A cable bundle 25 mm across runs through the hollow swivel reducer of a hanging robot arm, and needs a lining that keeps it off the reducer's input shaft, which spins at up to 3,700 rpm. Take the reducer's rear cover face as datum. Behind it the shoulder casting has a pocket Ø58 and 3 deep, then a bore Ø40 that runs 4 further, through its floor. In front, the shaft's rear end spins 1 from the datum, in the cover's hole of Ø54. The shaft's bore is Ø36, the pulley on its front end has a hole of Ø37, and a fixed guard plate with a hole of Ø35.5 lies 88.5 to 91.5 from the datum. The lining turns with the shoulder by ±170°, while the bundle twists inside it. The yearly need is 400.

Between a 25 mm bundle and a 36 mm bore there are 5.5 mm a side to share. An outside of 34 leaves 1 to the spinning shaft, a wall of 2 is still easy to turn, and the bore of 30 leaves 2.5 round the cables.

Acetal is chosen because it is smooth against a twisting jacket. The tube is turned from bar.

No screws are needed. A flange of Ø57.8, 2.9 thick, is caught between the reducer's cover and the floor of the pocket with 0.1 of play, and a collar of Ø39.8 centres it in the shoulder. The tube reaches 91 from the datum, so it enters the guard's hole by 2.5 and leaves no gap where a cable could reach the pulley. Both mouths are flared, since the bundle turns off sideways close to each. Plain cones would have sharp corners, at the lips 117° at the guard's end and 130° at the shoulder's, and a twisting jacket would chafe there. So both edges of each flare are rounded to R0.5. At the guard's end the lip is only 0.5 wide inside its outer chamfer, and the radius takes 0.3 of that.

The model, in FreeCAD:

```python
"""J1 tube."""

import math
import FreeCAD as App
import Part
from FreeCAD import Vector

LEAD_IN = 0.5
FLARE_R = 0.5  # on both edges of each flare, so that the twisting bundle doesn't chafe
J1_TUBE = (34, 30, 58, 40, 91)  # outside, bore, flange, collar, length from the datum to the guard's end
TUBE_FLANGE_T, TUBE_COLLAR = 3, 4


def tube_section(outside, hole, flange, collar, length):
    """Of a cable tube. Its flange stands on Z = 0, the face of the reducer's cover, and Z points into the shoulder. Its mouths are flared."""
    r, top, t = hole / 2, TUBE_FLANGE_T + TUBE_COLLAR, TUBE_FLANGE_T - 0.1
    return [(r + 1, -length), (outside / 2, -length), (outside / 2, 0), (flange / 2 - 0.1, 0), (flange / 2 - 0.1, t), (collar / 2 - 0.1, t), (collar / 2 - 0.1, top),
            (collar / 2 - 1.6, top), (r, top - 4), (r, 2 - length)]


outline = tube_section(*J1_TUBE)
chamfers = [1, 6]
flares = [0, 7, 8, 9]

points = [Vector(x, 0, z) for x, z in outline]
corners = []  # start, end and edges of each corner
for k, p in enumerate(points):
    to_last = (points[k - 1] - p).normalize()
    to_next = (points[(k + 1) % len(points)] - p).normalize()
    if k in chamfers:
        start, end = p + to_last * LEAD_IN, p + to_next * LEAD_IN
        corners.append((start, end, [Part.LineSegment(start, end).toShape()]))
    elif k in flares:
        half = to_last.getAngle(to_next) / 2
        setback = FLARE_R / math.tan(half)
        start, end = p + to_last * setback, p + to_next * setback
        middle = p + (to_last + to_next).normalize() * (FLARE_R / math.sin(half) - FLARE_R)
        corners.append((start, end, [Part.Arc(start, middle, end).toShape()]))
    else:
        corners.append((p, p, []))

edges = []
for k, (start, end, corner) in enumerate(corners):
    edges += corner
    edges.append(Part.LineSegment(end, corners[(k + 1) % len(corners)][0]).toShape())

ring = Part.Face(Part.Wire(edges)).revolve(Vector(0, 0, 0), Vector(0, 0, 1), 360)

result = ring
Part.show(result)
```
